This is the front of a feed wagon's control box. It also carries the arm that reads the cows' tags: a hand at the arm's tip can twist its post with 152 N m. 200 a year; damp barn.

Datum: middle of the upper edge; sizes are right/left and down.
- Box behind: 278 wide, 237 high; the face's flanges lap over it. Screws 20 mm behind the front: in each side at 130 and 210 down, and underneath at 0 and 80 left.
- Stop station: 22.3 hole, 78 down; M4 at ±30, 26 above and below; two guard rivets at 36 and 138 down.
- Breaker: body 23.6 × 43.6, 72 right, 67 down; M3 29 above and below.
- Two sounders behind: ±83, 172 down.
- Cross bar: M8 at ±155, 14 down; a cable passes it at 100 left.
- Arm's post: three M8 at 39, 77 and 115 right, 208 down, into a welded nut plate behind. Its clamp is 44 high.

The arm decides the thickness. 152 N m on clamp bolts 76 mm apart pulls with 2.0 kN on one of them, so I use 3.04 mm stainless where thin sheet would do for the switches; the nut plate spreads the pull behind it.

The cross bar's bolts lie outside the box, so the face is a T: 332 mm wide for the upper 108 mm, 284 mm below. It is one piece, which keeps a joint out of the load's way.

Flanges of 30 mm at the bottom and both lower sides stiffen it and take the screws to the box, so the front stays free of them.

Sound leaves through rings of 5 mm holes, 80 mm across. The left ring has sixteen. The right one lacks the seven lowest; nine remain. Five of the seven would lie under the post's clamp. Leaving out only those isn't enough: the clamp's upper edge is 186 mm down, and it would cover 3.8 mm of each of the next two holes, 187 mm down. The breaker's M3 threads are tapped into the plate; all other openings are cut by laser with the outline.

The model, in build123d:

```python
"""Control face. x points right, y back and z up; the origin lies 130 mm ahead of the middle of the upper edge, so the front is at y = 130."""

import math
from functools import cache
from build123d import *

LIGHT = 0.91
THIN = 1.21
SHEET = 1.52
PLATE = 3.04
MEDIUM = 4.76
HEAVY = 6.35
BEND_RADIUS = {LIGHT: 2, THIN: 2, SHEET: 2, PLATE: 4, MEDIUM: 5, HEAVY: 8}
CLEAR = {3: 3.4, 4: 4.5, 5: 5.5, 6: 6.6, 8: 9, 10: 11, 12: 13.5}
CORNER = 4.5  # a flange stops this short at its ends unless trim is given; here it is 9 where two flanges meet
RIVET_HOLE = 4.2
TAPPING_HOLE = 4.8
KEEL = -240
KEEL_HALF = 142
FACE_Y, WING_HALF, WING_Z = 130, 166, -108
RING_X, RING_Z, RING_D, RING_HOLES = 83, -172, 80, 16
STOP_Z, BUTTON_RIVET_Z, BREAKER_X, BREAKER_Z = -78, (-36, -138), 72, -67
CROSS_BAR, CROSS_BOLT_X = (548, 28), 155
EDGE_LEAD_X = -100
POST_X = 77
CLAMP_Z = -208
CLAMP_BOLT = 38
RIGHT, LEFT, BACK, FRONT, UP, DOWN = (1, 0, 0), (-1, 0, 0), (0, 1, 0), (0, -1, 0), (0, 0, 1), (0, 0, -1)
SIDES = (1, -1)
CUT = Mode.SUBTRACT


def sin(degrees):
    return math.sin(math.radians(degrees))


def cos(degrees):
    return math.cos(math.radians(degrees))


def tan(degrees):
    return math.tan(math.radians(degrees))


def polar(r, degrees):
    return r * cos(degrees), r * sin(degrees)


def at(x, y, z, axis=UP, x_dir=None):
    return Location(Plane((x, y, z), x_dir or (BACK if axis[0] else RIGHT), axis))


def facing_back(y):
    return Plane((0, y, 0), LEFT, BACK)


def outline(points):
    return Face(Wire.make_polygon([Vector(p) for p in points]))


def symmetric(right_half):
    return outline([*right_half, *((-x, y) for x, y in reversed(right_half))])


def prism(plane, sketch, depth, mode=Mode.ADD):
    extrude(plane * sketch, depth, dir=plane.z_dir, mode=mode)


def block(x, y, z, mode=Mode.ADD):
    """A box between two values on each axis."""
    with Locations((min(x), min(y), min(z))):
        Box(abs(x[1] - x[0]), abs(y[1] - y[0]), abs(z[1] - z[0]), align=Align.MIN, mode=mode)


def pierce(places, d, reach=7):
    with Locations(*places):
        Cylinder(d / 2, 2 * reach, mode=CUT)


def bent(points, t, radii=None):
    """Section of folded sheet: the line through points is one face, and the metal lies t to its left."""
    points = [Vector(p) for p in points]
    ways = [(b - a).normalized() for a, b in zip(points, points[1:])]
    lefts = [Vector(-w.Y, w.X) for w in ways]
    edges, ends = [], []
    for shift in (0, t):
        here = start = points[0] + lefts[0] * shift
        for k, corner in enumerate(points[1:-1]):
            turn = math.degrees(math.atan2(ways[k].cross(ways[k + 1]).Z, ways[k].dot(ways[k + 1])))
            hand = math.copysign(1, turn)
            r = (radii[k] if radii else BEND_RADIUS[t]) + t * (turn > 0)
            centre = corner - ways[k] * r * tan(abs(turn) / 2) + lefts[k] * r * hand
            arc = [centre - left * (r * hand - shift) for left in (lefts[k], (lefts[k] + lefts[k + 1]).normalized(), lefts[k + 1])]
            edges += [Edge.make_line(here, arc[0]), Edge.make_three_point_arc(*arc)]
            here = arc[2]
        edges.append(Edge.make_line(here, points[-1] + lefts[-1] * shift))
        ends.append((start, points[-1] + lefts[-1] * shift))
    return Face(Wire(edges + [Edge.make_line(a, b) for a, b in zip(*ends)]))


def flange(plane, p, q, leg, t=SHEET, angle=90, trim=(CORNER, CORNER)):
    """Folds a flange from the edge p-q of a plate that lies on plane, toward the plane's normal. Sizes are outside ones; the metal is to the left of p-q; a trimmed end gets a relief."""
    a, b = plane.from_local_coords(p), plane.from_local_coords(q)
    along, length = (b - a).normalized(), (b - a).length
    out = along.cross(plane.z_dir)
    setback = (BEND_RADIUS[t] + t) * tan(angle / 2)
    edge = Plane(a, along, plane.z_dir).offset(-0.5)
    notch = [(trim[0], -3), (length - trim[1], -3), (length - trim[1], setback), (trim[0], setback)]
    prism(edge, outline(notch), t + 1, CUT)
    for start, end in ((-trim[0] / 2, trim[0]), (length - trim[1], length + trim[1] / 2)):
        if end > start:
            prism(edge, outline([(start, -3), (end, -3), (end, setback + 0.6 * t), (start, setback + 0.6 * t)]), t + 1, CUT)
    section = bent([(-setback - 0.5, 0), (0, 0), polar(leg, angle)], t)
    prism(Plane(b - along * trim[1], out, -along), section, length - sum(trim))


FACE_SCREWS = [*(at(side * KEEL_HALF, FACE_Y + 20, z, (side, 0, 0)) for side in SIDES for z in (-130, -210)), *(at(x, FACE_Y + 20, KEEL, DOWN) for x in (-80, 0))]
STOP_SCREWS = [at(x * 30, FACE_Y + PLATE, STOP_Z + z * 26, BACK) for x in SIDES for z in SIDES]
BUTTON_RIVETS = [at(0, FACE_Y - PLATE, z, FRONT) for z in BUTTON_RIVET_Z]
BREAKER_SCREWS = [at(BREAKER_X, FACE_Y - 4, BREAKER_Z + z * 29, FRONT) for z in SIDES]
CROSS_BOLTS = [at(side * CROSS_BOLT_X, FACE_Y - 2 * MEDIUM, -CROSS_BAR[1] / 2, FRONT, UP) for side in SIDES]
CLAMP_BOLTS = [at(POST_X + x * CLAMP_BOLT, FACE_Y - MEDIUM, CLAMP_Z, FRONT) for x in SIDES]


@cache
def make_control_face():
    plane = facing_back(FACE_Y)
    ring = [(side * RING_X + x, RING_Z + z) for side in SIDES for x, z in (polar(RING_D / 2, 360 * k / RING_HOLES) for k in range(RING_HOLES))]
    with BuildPart() as face:
        prism(plane, symmetric([(KEEL_HALF, KEEL), (KEEL_HALF, WING_Z), (WING_HALF, WING_Z), (WING_HALF, 0)]), PLATE)  # face and wings are one plate, without a seam
        flange(plane, (-KEEL_HALF, KEEL), (KEEL_HALF, KEEL), 30, PLATE, trim=(9, 9))
        flange(plane, (KEEL_HALF, KEEL), (KEEL_HALF, WING_Z - 2), 30, PLATE, trim=(9, 4))
        flange(plane, (-KEEL_HALF, WING_Z - 2), (-KEEL_HALF, KEEL), 30, PLATE, trim=(4, 9))
        pierce([at(x, FACE_Y, z, FRONT) for x, z in ring if x < 0 or z > CLAMP_Z + 25], 5)  # the post's clamp reaches 22 above its middle; the right ring's seven lowest holes would lie wholly or mostly under it and are left out
        pierce([at(0, FACE_Y, STOP_Z, FRONT)], 22.3)  # IEC 60947-5-1 mounting hole
        pierce(STOP_SCREWS, CLEAR[4])
        pierce(BUTTON_RIVETS, RIVET_HOLE)
        block((BREAKER_X - 12, BREAKER_X + 12), (FACE_Y, FACE_Y + PLATE), (BREAKER_Z - 22, BREAKER_Z + 22), CUT)
        pierce(BREAKER_SCREWS, 3, 8)
        pierce(CROSS_BOLTS, CLEAR[8], 14)
        pierce([*CLAMP_BOLTS, at(POST_X, FACE_Y, CLAMP_Z, FRONT)], CLEAR[8], 9)
        pierce(FACE_SCREWS, TAPPING_HOLE, 4)
        pierce([at(EDGE_LEAD_X, FACE_Y, -CROSS_BAR[1] / 2, FRONT)], LEAD_HOLE)
    return face.part


LEAD_HOLE = 14

result = make_control_face()
```
